- Job: turns air pressure into a downward push in a small gripper's cylinder, and carries the ring that trips the position switches.
- Datum: the face on which the return spring bears, piston at the top of its travel, up positive.
- Cylinder: 8 mm bore, closed at +8.8 mm. Air enters through a 1 mm side hole at +7.6 mm, which must stay open.
- Spring below: outside 7.3 mm, inside 6.2 mm; it must stay centred.
- Rod from below: 3 mm, tapering to 2.6 mm over its last 0.8 mm, hardened, pressed in for good; a guide elsewhere keeps it in line. The joint must not leak.
- The guide's top is 3.6 mm below the datum; the stroke is 2.66 mm.
- Lip seal: 8 x 5 x 2.1 mm, for a groove 2.5 mm wide. Magnet ring: inside 5 mm, 2 mm high.
- Load: 25 N at 5 bar. Quantity: 1,500 a year.

The piston is light and round, so it is turned from 7075-T6. The rod's guide keeps it in line, and at 7.7 mm diameter it runs 0.15 mm clear of the bore all round. Only the seal touches the wall, which saves a wear ring.

Two grooves with 5 mm floors take the magnet ring and the seal, between lands of 0.8 mm. The head ends at +6.9 mm, below the air hole. A narrower crown, 3.6 mm across, runs on to +8.7 mm. It leaves an open ring for the air and stays 0.1 mm short of the bore's end.

Below, a 5.9 mm spigot, 0.6 mm high, centres the spring and still clears the guide at full stroke.

The rod's hole is blind, so no air can pass through it. It is 4.5 mm deep: 2.98 mm across for a 0.02 mm press fit, then 2.8 mm over the last 0.4 mm, where the rod tapers. This leaves 1 mm of wall under the grooves.

The part in build123d (millimetres):

```python
"""Piston 8."""

from functools import cache
from math import atan, cos, degrees, pi, radians, sin
from build123d import *

TABLE = dict(
    # Cylinder and body
    bore=(8, 12, 18),
    travel=(2, 3, 4),  # of each jaw
    width=(20, 23, 30),
    depth=(10, 16.4, 22),
    height=(34, 36.5, 42),
    band_w=(6.4, 9.2, 14),  # sunk label band
    band_sink=(0.2, 0.35, 0.35),
    boss_d=(5, 6, 10),  # centres the gripper in its bracket
    boss_h=(1.5, 2, 2),
    boss_thread=(3, None, None),
    boss_spot=(None, 1, 1),  # centre mark
    bore_end_z=(27.2, 33, 38.5),
    seat_mouth=(0.05, 0.2, 0.2),  # the cheeks lie back from the rod guide's seat by this
    slot_z=(8, 9.6, 13),
    mount_thread=(3, 3, 4),  # ISO metric coarse, on the front, the rear and the top
    mount_pitch=(12, 16, 24),
    mount_z=(10, 13.6, 18),
    mount_depth=(4.2, 5, 7),
    top_hole=((5, -3), (9, -5.7), (11, -7)),  # one of two on a diagonal
    top_depth=(4.5, 5, 6),
    dowel_hole=(None, (7.6, 5.7), (11, 7)),
    dowel_d=(None, 2, 3),
    port_thread=(3, 3, 5),  # M3 and M5 ports for miniature push-in fittings
    port_depth=(4.5, 4.5, 5.4),  # to the tip of a bottoming tap: 3.7, 3.7 and 4.2 of full thread for ISO 16030 studs of 3, 3 and 4
    port_y=(2, -5.4, -6.7),
    port_z=((26, 15.3), (31, 19), (36.2, 23.7)),  # supply, and breather of the spring's chamber
    passage_y=(2, -4.7, -6.2),  # from the ports into the bore
    passage_rise=(0, 0, 1.5),  # of the supply's passage over its port
    groove_y=(2.4, 0, 0),  # of the right sensor groove
    groove_z=(13, 15.7, 14.6),
    # Shafts and rollers
    shaft_d=(2, 2, 3),
    shaft_l=(12, 15, 20),
    shaft_x=(7.2, 8.2, 11.4),
    shaft_z=(4, 4.2, 6),
    shaft_sink=(-1, 0.2, 1),  # of their ends below the front face
    shaft_rings=(True, False, False),  # grooved shafts between E-rings, or else dowel pins in stepped seats
    shaft_seat=(None, 2, 2.99),  # the tight one, in the rear cheek
    shaft_band=(None, "(oversize, +0.010/+0.015)", "m6"),  # of the dowel pins; no reamer under 2 makes a tight seat for m6 in size 12
    shaft_dimple=(None, None, 1.6),
    track=(3.6, 4, 5.8),  # height of the oblong holes
    # Slides
    plate=(1.5, 2, 2.5),
    gap=(3.5, 4.5, 6),  # between the two plates
    slide_l=(24, 27, 36.4),
    slide_top_z=(7.5, 9, 12.3),
    slide_foot_z=(-5.6, -6.4, -8.3),
    station_x=(7, 7.5, 10.4),  # the two finger stations, from the slide's middle
    screw=(2, 3, 4),
    screw_l=(4, 6, 8),
    screw_pitch=(5, 6, 8),
    screw_z=(-3.1, -3.4, -4.4),
    notch_z=(-2, -1.8, -2.4),
    locator_d=(1.2, 1.2, 1.5),
    locator_l=(4, 6, 8),
    # Drive pins and levers
    drive_d=(2.4, 2.5, 3.4),
    drive_spigot=(2, 2, 3),
    drive_out=(0, 0, -0.4),  # drive pin outward of the oblong's middle
    drive_drop=(3.7, 4, 5.3),  # and below it
    hub_d=(5.5, 6, 7.6),
    nose_arm=(5.1, 5.7, 8.7),
    nose_d=(1.8, 2.2, 2.6),
    neck_t=(1, 1.2, 1.4),
    fork_l=(4.4, 4.8, 6.5),  # the flanks run on 0.3 and more past the pin's furthest contact
    fork_tip=(0.8, 0.8, 1.1),
    # Fingers
    finger_w=(4, 5, 5.8),
    finger_t=(4.6, 6, 8),
    tip_z=(-18.1, -20.7, -24.9),
    head_l=(9.5, 11.6, 14.8),
    head_top_z=(-1.2, -1.2, -1.4),
    head_foot_z=(-6.6, -7.3, -9.3),
    step_z=(-7.3, -7.7, -9.8),
    tip_thread=(2, 3, 3),  # ISO metric coarse, for the user's pads
    tip_pitch=(5, 6, 7),
    tip_end=(2.6, 3, 4),
    # Piston
    crown_d=(3.6, 5, 7),
    groove_d=(5, 9, 14),  # with widths of 2.5, 2.5 and 3.2: the JIS B 2401 grooves P5, P9 and P14
    seal_h=(2.1, 2.1, 2.8),
    lip=(0.1, 0.1, 0.12),  # each lip's squeeze
    # Piston rod and its guide
    rod_d=(3, 4, 5),
    rod_seat=(4.5, 5, 6),  # depth in the piston
    collar_d=(5.8, 7.2, 8.6),
    collar_h=(1, 1.2, 1.6),
    waist_d=(2.2, 2.4, 2.4),
    plug_h=(2.2, 3, 2.3),
    plug_press=(0.03, 0.035, 0.045),  # s7 in the body's H7
    # Return spring. Open, it lifts the piston with 5, 9 and 13 N (1, 0.8 and 0.5 bar) against a seal drag of about 2, 2.5 and 4 N;
    # 1.4, 2.7 and 4.3 N are left to open each jaw. Its corrected shear runs 580-750, 580-785 and 515-770 MPa, inside the wire's endurance.
    spring_d=(7.3, 10.4, 15),
    wire=(0.55, 0.75, 1),
    coils=(5.5, 4.5, 3.5),
    spring_free=(17.3, 22, 26.5),
    # Ratings
    grip=(4.2, 10.4, 37),  # N at 4 bar over the whole travel; spring, seal and a friction of 0.15 leave at least 4.9, 12 and 38
    jaw_load=(5, 10, 20),  # N, static
    payload=(0.03, 0.08, 0.25),  # kg
    grams=(25, 50, 112),
    # Where the host holds each gripper: x, y, z of its lower face, and its turn about z
    stand=((-28.4, 6, 18.1, 0), (-1.6, 2.8, 61.2, 0), (34.8, 0, 29.4, 0)),
)
GUIDE_PLAY = 0.01  # of a roller on its shaft and in its track, of the levers between the slides, and of each slide on its cheek
RUN = 0.02  # of a lever on its shaft, its pin and the rod's head, and of the rod in its guide
PIN_OVER = 0.01  # shafts and drive pins over their nominal size
PRESS = 0.02  # interference of the rod in the piston
EDGE = 0.3  # broken edges and lead-ins
MOUTH = 0.2  # chamfer of holes
REAMING = 0.2
PASSAGE_D = 1
RELIEF = 0.5
RING_PLAY = 0.1
FLANGE, FLANGE_T, FLANGE_PLAY = 0.2, 0.5, 0.1  # a roller's flange stands this far over its track, and lies clear in the lever's recess
PASS = 0.3  # between pieces that pass each other
LAND = 0.8
MAGNET_H = 2
SEAL_PLAY = 0.4
PISTON_PLAY = 0.3  # the rod's guide lets the piston stray 0.06, so that only the seal touches the bore
CROWN_GAP = 0.1  # under the bore's end, with the slides on their open stops
PILOT_H = 0.6  # spigots that centre the spring
BUSH_WALL, EAR = 1, 1  # of the rod guide
TAPER_L = 0.8


class Size:
    """One column of the table, and what follows from it."""

    def __init__(self, column):
        s = self
        vars(s).update({name: row[column] for name, row in TABLE.items()})
        s.shift = s.travel / 2  # of each slide from the middle, with the jaws open
        s.slot_w = s.gap + 2 * (s.plate + GUIDE_PLAY)
        s.top_holes = [s.top_hole, (-s.top_hole[0], -s.top_hole[1])]
        s.passage_z = (s.port_z[0] + s.passage_rise, s.port_z[1])
        s.seat_d, s.relief_z = s.bore + RELIEF, s.passage_z[1] + PASSAGE_D
        s.pin_d, s.shaft_in = s.shaft_d + PIN_OVER, s.shaft_sink + s.shaft_l
        s.slip_d, s.lever_bore = s.pin_d + GUIDE_PLAY, s.pin_d + RUN
        s.roller_d, s.roller_l = s.track - GUIDE_PLAY, s.plate - FLANGE_PLAY / 2
        s.flange_d = s.track + 2 * FLANGE
        s.recess_d, s.recess_h = s.flange_d + 2 * FLANGE_PLAY, FLANGE_T + FLANGE_PLAY
        s.oblong_l = s.roller_d + s.travel  # both ends are stops
        s.oblongs = [(side * s.shaft_x, 0) for side in (-1, 1)]
        s.drive_pin_at, s.drive_l = (-s.shaft_x - s.drive_out, -s.drive_drop), s.gap - PASS
        s.head_t, s.ledge = s.gap - PASS, (s.finger_t - s.gap) / 2
        s.tip_holes_z = [s.tip_z + s.tip_end, s.tip_z + s.tip_end + s.tip_pitch]
        # The lever swings its nose equally above and below the shaft while the drive pin crosses from one end of its travel to the other.
        s.lever_t, s.fork_w = s.gap - GUIDE_PLAY, s.drive_d + RUN
        s.lever_open = degrees(atan((s.shift - s.drive_out) / s.drive_drop))
        s.lever_shut = degrees(atan((s.shift + s.drive_out) / s.drive_drop))
        s.swing = s.lever_open + s.lever_shut
        s.nose_lean = s.swing / 2 - s.lever_open  # from square to the fork
        s.stroke = 2 * s.nose_arm * sin(radians(s.swing / 2))
        s.nose_x, s.nose_z = s.shaft_x - s.nose_arm * cos(radians(s.swing / 2)), s.shaft_z + s.stroke / 2  # with the jaws open
        # Levels on the piston, from its underside
        s.piston_d, s.piston_h = s.bore - PISTON_PLAY, 3 * LAND + MAGNET_H + s.seal_h + SEAL_PLAY
        s.piston_z = s.passage_z[0] - PASSAGE_D / 2 - MOUTH - s.piston_h
        s.piston_l = s.bore_end_z - CROWN_GAP - s.piston_z
        s.magnet_foot, s.seal_foot = LAND, 2 * LAND + MAGNET_H
        # Rod, from the middle of its waist, and rod guide, from the jaw slot's roof
        s.waist_h, s.blade_t = s.nose_d + RUN, s.gap - PASS
        s.rod_l = s.piston_z - PILOT_H + s.rod_seat - s.nose_z
        s.ear_d, s.ear_w, s.ear_h = s.seat_d + 2 * EAR, s.gap + 2 * s.plate - MOUTH, s.slot_z - s.slide_top_z - MOUTH
        s.bush_d, s.bush_h = s.rod_d + 2 * BUSH_WALL, round(s.piston_z - s.stroke - PILOT_H - PASS - s.slot_z, 1)
        s.pilot_d, s.spring_z = s.spring_d - 2 * s.wire - PASS, s.slot_z + s.plug_h
        s.spring_l = s.piston_z - s.spring_z
        s.newtons_a_bar = 0.1 * pi * s.bore**2 / 4

        # Places. The first of each pair belongs to the rear slide, which carries the right finger.
        s.frame = Pos(*s.stand[:3]) * Rot(0, 0, s.stand[3])
        s.halves = [s.frame, s.frame * Rot(0, 0, 180)]
        upright, outside, finger_x = Rot(90, 0, 0), s.gap / 2 + s.plate, s.station_x + s.shift
        s.piston_at, s.rod_at, s.guide_at, s.spring_at = [s.frame * Pos(0, 0, z) for z in (s.piston_z, s.nose_z, s.slot_z, s.spring_z)]
        s.slides = [half * Pos(s.shift, outside, s.shaft_z) * upright for half in s.halves]
        s.drive_pins = [slide * Pos(*s.drive_pin_at, s.plate) for slide in s.slides]
        s.shafts = [s.frame * Pos(side * s.shaft_x, s.shaft_in - (s.shaft_l + s.depth) / 2, s.shaft_z) * upright for side in (-1, 1)]
        s.rings = [half * Pos(side * s.shaft_x, -(s.depth + RING_PLAY) / 2, s.shaft_z) * upright for half in s.halves for side in (-1, 1)]
        s.levers = [half * Pos(-s.shaft_x, s.lever_t / 2, s.shaft_z) * upright * Rot(0, 0, s.lever_open) for half in s.halves]
        s.rollers = [half * Pos(side * s.shaft_x, s.gap / 2 - RUN, s.shaft_z) * upright for half in s.halves for side in (-1, 1)]
        s.fingers = [half * Pos(finger_x, s.gap / 2, s.screw_z) * upright for half in s.halves]
        s.locators = [finger * Pos(0, 0, s.head_t - s.locator_l) for finger in s.fingers]
        s.screws = [finger * Pos(side * s.screw_pitch / 2, 0, -s.plate) * Rot(180, 0, 0) for finger in s.fingers for side in (-1, 1)]


S8, S12, S18 = SIZES = [Size(column) for column in range(3)]


def turned(outline):
    """The solid that a half section of (radius, height) corners sweeps about z."""
    with BuildPart() as part:
        with BuildSketch(Plane.XZ):
            Polygon(*outline, align=None)
        revolve(axis=Axis.Z)
    return part.part


def piston_outline(s):
    """Half section: the spring's spigot, magnet groove, seal groove and crown."""
    r, floor, pilot, crown = s.piston_d / 2, s.groove_d / 2, s.pilot_d / 2, s.crown_d / 2
    grooves = [(s.magnet_foot, s.magnet_foot + MAGNET_H), (s.seal_foot, s.piston_h - LAND)]
    return [(0, -PILOT_H), (pilot - MOUTH, -PILOT_H), (pilot, MOUTH - PILOT_H), (pilot, 0), (r, 0),
            *[corner for foot, top in grooves for corner in ((r, foot), (floor, foot), (floor, top), (r, top))],
            (r, s.piston_h - EDGE), (r - EDGE, s.piston_h), (crown, s.piston_h), (crown, s.piston_l), (0, s.piston_l)]


@cache
def make_piston(s):
    """Origin: on the axis, in the spring's seat. The rod is pressed home on the floor of its blind hole."""
    with BuildPart() as piston:
        add(turned(piston_outline(s)))
        with Locations(Pos(0, 0, -PILOT_H) * Rot(180, 0, 0)):
            CounterSinkHole((s.rod_d - PRESS) / 2, s.rod_d / 2 + EDGE, s.rod_seat - TAPER_L / 2, counter_sink_angle=90)
            Hole((s.rod_d - REAMING) / 2, s.rod_seat)
    return piston.part


result = make_piston(S8)
```
